A caster's coil spring must not rub on, or dig into, the aluminium fork below it. Design the piece between them.

Zero is the crown's top face, which is 34 x 31 mm and flat. A 14 mm steel pin rises from its middle. The spring has an inside diameter of 20 mm and an outside diameter of 27 mm. It must stay centred on the pin, and its lower end should sit 1.5 mm up. It pushes with 130 N at rest and 494 N at full travel. Inside the spring, a rubber stop of 19.5 mm diameter rests on your part with its underside at 3.5 mm, and it takes the blow when the caster bottoms.

The parts turn together, so there is no sliding here. Some damp is possible. 600 a year.

The piece has three jobs: spread the spring's force, centre the coil and carry the rubber stop. A stepped washer does all three.

The flange is 28 mm across and 1.5 mm thick, so the 27 mm spring rests fully on it and it still fits on the crown. At full travel the pressure on the aluminium is 494 N over 460 mm², about 1.1 MPa. The bare wire would load a narrow ring instead.

A spigot of 19.5 mm, 2 mm high, enters the spring with 0.25 mm of play all round. Its top matches the rubber stop in diameter, so the stop is supported right to its edge. The bore is 14.1 mm and slips over the pin.

Every surface is round about one axis, and the stresses are low. I turn it from free-cutting 11SMnPb30 bar, part it off and blacken it against damp.

The model, in FreeCAD:

```python
"""Spring seat."""

import FreeCAD as App
import Part
from FreeCAD import Vector

STEM_D = 14
SEAT_D = 28
SEAT_T = 1.5
SPIGOT_D = 19.5
SPIGOT_H = 2


def turned(points):
    """A solid of revolution about z through (radius, height) points."""
    corners = [Vector(r, 0, z) for r, z in points]
    profile = Part.Face(Part.makePolygon(corners + corners[:1]))
    return profile.revolve(Vector(0, 0, 0), Vector(0, 0, 1), 360)


bore = STEM_D / 2 + 0.05

result = turned([(bore, 0), (SEAT_D / 2, 0), (SEAT_D / 2, SEAT_T), (SPIGOT_D / 2, SEAT_T), (SPIGOT_D / 2, SEAT_T + SPIGOT_H), (bore, SEAT_T + SPIGOT_H)])
Part.show(result)
```
